- Takes heat from the motor transistors on a circuit board down to an aluminium plate in a robot joint.
- Datum: the plate's upper face, z = 0.
- The plate is 3 mm thick, with two countersunk holes for M3 screws, 9 mm apart; the screws come from below.
- The transistors' backs face down at z = 10.5.
- A soft gap pad, 22 × 8 mm and 2 mm thick, conducting 6 W/mK, goes between. It works best squeezed to 1.5 mm.
- Another board lies between, with an opening 23 mm long that leaves 0.5 mm on the block's inner side.
- No outside load; vibration of a moving arm. Dry, closed in.
- Six in each arm, 6,000 a year.

With the pad at 1.5 mm, the block's top must stand at 10.5 − 1.5 = 9 mm. Its base matches the pad, 22 × 8 mm, so the whole pad works and the block still passes the other board's opening.

In 6061-T6 it adds about 0.3 K for each watt (0.009 / (167 × 0.000176)). The squeezed pad adds 1.4 K, so copper would gain little and weigh over three times as much.

A plain block can be sawn from flat bar, with no milling. Two M3 threads are then tapped in a jig and the edges tumbled, so that no burr pierces the pad.

The threads are 6.3 mm deep, for screws 8 mm long that come about 5 mm through the plate. The drilled holes end 1.7 mm below the top, which leaves that face whole under the pad.

The part in FreeCAD (millimetres):

```python
"""Heat block. Leads the transistors' heat down into the aluminium plate, whose upper face is z = 0"""

import math
import FreeCAD as App
import Part
from FreeCAD import Vector

PITCH = {2: 0.4, 2.5: 0.45, 3: 0.5, 4: 0.7, 5: 0.8, 6: 1}
TAP_DRILL = {2: 1.6, 2.5: 2.05, 3: 2.5, 4: 3.3, 5: 4.2, 6: 5}
CHIP_ROOM = 2  # pitches of drilled hole under a blind thread
BLOCK_L = 22
BLOCK_W = 8
BLOCK_H = 9
BLOCK_M = 3
BLOCK_PITCH = 9
BLOCK_THREAD = 6.3


def disc(d, z0, z1):
    return Part.makeCylinder(d / 2, abs(z1 - z0), Vector(0, 0, min(z0, z1)))


def tapped(m, z, depth):
    """A blind thread from height z, downward if depth is positive, with chip room under it."""
    thread = disc(m, z, z - depth)
    drill = disc(TAP_DRILL[m], z, z - depth - math.copysign(CHIP_ROOM * PITCH[m], depth))
    return thread.fuse(drill).removeSplitter()


def ring_of(d, count, start=0):
    """Places on a bolt circle."""
    angles = [math.radians(start + 360 * k / count) for k in range(count)]
    return [Vector(d / 2 * math.cos(a), d / 2 * math.sin(a), 0) for a in angles]


BLOCK_HOLES = ring_of(BLOCK_PITCH, 2, 90)

part = Part.makeBox(BLOCK_W, BLOCK_L, BLOCK_H, Vector(-BLOCK_W / 2, -BLOCK_L / 2, 0))
for place in BLOCK_HOLES:
    part = part.cut(tapped(BLOCK_M, 0, -BLOCK_THREAD).translated(place))

result = part.removeSplitter()
Part.show(result)
```
